Left side plate of a drone's camera mount: it carries one end of the tilting camera and keeps servo and gears in place. 50,000 a year.

Origin on the tilt axis, x forward, y left, z up. The mount ends at y 13.1: two posts, 3.2 across, at (−23.7, ±6.6) and an ear at (1, 11.4), each piloted for a 1.4 × 4 screw. The posts also have to locate this plate.

The camera's stub is 2.95 across and ends at y 15.4. A gear of 14.5 diameter sits on it and an equal one on the servo, at x −13.5. Both have their outer faces at y 12.8 and could slip off outward. The servo's case shows its end at y 10, from x −25.5 to −9.5, and could creep out too.

A foam washer, 11 × 5.5 × 4, goes between this plate and the camera's gear, squeezed by a quarter. A guard passes outside at y 17.6.

The foam sets the depth. Squeezed by a quarter it is 3 thick, so its seat must lie at y 15.8, beyond a plate that starts at 13.1. I therefore raise a round hollow cap, 16 across, over the tilt axis; with a 1.2 wall it ends at y 17, inside the guard.

In the cap stands a tube, 5.4 outside, which the washer's 5.5 hole slips over. Its 3.15 bore carries the camera's stub with 0.2 of play.

The rest is a flat cheek, 1.2 thick. It passes 0.3 outside the gears, so neither can come off. A rib reaches in to y 10 and stops the servo's case. Two collars, 1.4 deep and bored to 3.35, fit over the mount's posts and place the bearing fore and aft to within 0.08. Up and down they alone would leave it 0.27 either way, as they sit only 13.2 apart and 23.7 behind it; the ear's screw in its 1.6 hole keeps that to about 0.1. The other two screws only clamp.

All of this lies along y, so it is an ABS moulding from a tool without slides.

The part in FreeCAD (millimetres):

```python
"""Gear cheek, drawn in the drone's coordinates: the tilt axis lies at x 64, z 27.5. Directions and y are as in the brief."""

import math
import FreeCAD as App
import Part
from FreeCAD import Vector

WALL = 1.2
DRAFT = 0.7
SMALL_SCREW = (1.4, 4, 1.1, 1.6, 2.7, 1.15)
CAMERA_X = 64
CAMERA_Z = 27.5
CHEEK_Y, CAP_D, CAP_Y = 13.1, 16, 17
STUB_D = 3
TRUNNION_PLAY = 0.2
GEAR_M = 0.5
GEAR_TEETH = 27
SERVO_X = CAMERA_X - GEAR_M * GEAR_TEETH
SERVO = (SERVO_X - 12, SERVO_X + 4, 8.3, -7, 10)  # from x, to x, height, from y, to y
PLATE_Z, PLATE_X = 38.4, (37, 67)
CHEEK_EAR, CHEEK_POST = (65, PLATE_Z + 0.5), 3.2
CHEEK_SCREWS = [(40.3, CAMERA_Z + 6.6), (40.3, CAMERA_Z - 6.6), CHEEK_EAR]


def tan(degrees):
    return math.tan(math.radians(degrees))


def pad(x, z, length, width, r=0):
    x0, x1 = x - length / 2, x + length / 2
    z0, z1 = z - width / 2, z + width / 2
    return [(x1, z0, r), (x1, z1, r), (x0, z1, r), (x0, z0, r)]


def outline(corners, y=0, inset=0):
    """The wire through anticlockwise corners (x, z, radius), moved in by inset."""
    points, bends = [Vector(x, y, z) for x, z, _ in corners], []
    for k, p in enumerate(points):
        a = (p - points[k - 1]).normalize()
        b = (points[(k + 1) % len(points)] - p).normalize()
        turn = math.atan2(a.x * b.z - a.z * b.x, a.dot(b))
        inward = Vector(-a.z - b.z, 0, a.x + b.x).normalize()
        p = p + inward * (inset / math.cos(turn / 2))
        r = corners[k][2]
        if r:
            r = max(r - math.copysign(1, turn) * inset, 0.2)
            run = r * math.tan(abs(turn) / 2)
            middle = p + inward * math.copysign(r / math.cos(turn / 2) - r, turn)
            bends.append((p - a * run, middle, p + b * run))
        else:
            bends.append((p,))
    edges = []
    for k, bend in enumerate(bends):
        if len(bend) > 1:
            edges.append(Part.Arc(*bend).toShape())
        edges.append(Part.LineSegment(bend[-1], bends[(k + 1) % len(bends)][0]).toShape())
    return Part.Wire(edges)


def prism(corners, y0, y1, draft=DRAFT, inset=0, edge=0):
    """An outline drawn from y0 to y1, narrowing by its draft; edge rounds the rim at y1."""
    end = outline(corners, y1, inset + abs(y1 - y0) * tan(draft))
    solid = Part.makeLoft([outline(corners, y0, inset), end], True, True)
    if edge:
        rim = [e for e in solid.Edges if all(abs(v.Y - y1) < 1e-4 for v in e.Vertexes)]
        solid = solid.makeFillet(edge, rim)
    return solid


def rod(x, z, y0, y1, d, draft=0):
    """A round boss or core pin, d across at y0, narrowing toward y1."""
    base, direction, height = Vector(x, y0, z), Vector(0, y1 - y0, 0), abs(y1 - y0)
    if draft:
        return Part.makeCone(d / 2, d / 2 - height * tan(draft), height, base, direction)
    return Part.makeCylinder(d / 2, height, base, direction)


CHEEK = [(CAMERA_X, CAMERA_Z - 7.6, 0), (PLATE_X[1], CAMERA_Z, 0), (PLATE_X[1], PLATE_Z, 0), (PLATE_X[0], PLATE_Z, 0), (PLATE_X[0], CAMERA_Z - 9.5, 2.5), (44, CAMERA_Z - 9.5, 3), (48, CAMERA_Z - 7.6, 3)]


def cap(wall=0):
    """The round cap over a trunnion, or with a wall its hollow."""
    corners = pad(CAMERA_X, CAMERA_Z, CAP_D + 0.02, CAP_D + 0.02, CAP_D / 2)
    return prism(corners, CHEEK_Y - wall, CAP_Y - wall, draft=1, inset=wall, edge=0 if wall else 1)


cheek = prism(CHEEK, CHEEK_Y, CHEEK_Y + WALL, 0)
ear = prism(pad(CHEEK_EAR[0], CHEEK_EAR[1] - 1.2, 4, 6, 1.8), CHEEK_Y, CHEEK_Y + WALL, 0)
cover = cheek.multiFuse([cap(), ear]).removeSplitter()
cover = cover.cut(cap(WALL))

boss = rod(CAMERA_X, CAMERA_Z, CAP_Y - WALL / 2, CHEEK_Y, STUB_D + 2.4, 0.6)
rib = prism(pad(SERVO[0] + 2, CAMERA_Z, 1.1, 6), CHEEK_Y, SERVO[4])
# collars that centre it on the bracket's posts
collars = [rod(x, z, CHEEK_Y, CHEEK_Y - 1.4, CHEEK_POST + 2.2).cut(rod(x, z, CHEEK_Y, CHEEK_Y - 2, CHEEK_POST + 0.15, -1)) for x, z in CHEEK_SCREWS[:2]]
cover = cover.multiFuse([boss, rib] + collars).removeSplitter()

cover = cover.cut(rod(CAMERA_X, CAMERA_Z, CAP_Y - WALL, CHEEK_Y - 1, STUB_D - 0.05 + TRUNNION_PLAY))
for x, z in CHEEK_SCREWS:
    cover = cover.cut(rod(x, z, CHEEK_Y - 1, CAP_Y, SMALL_SCREW[3]))

result = cover.removeSplitter()
Part.show(result)
```
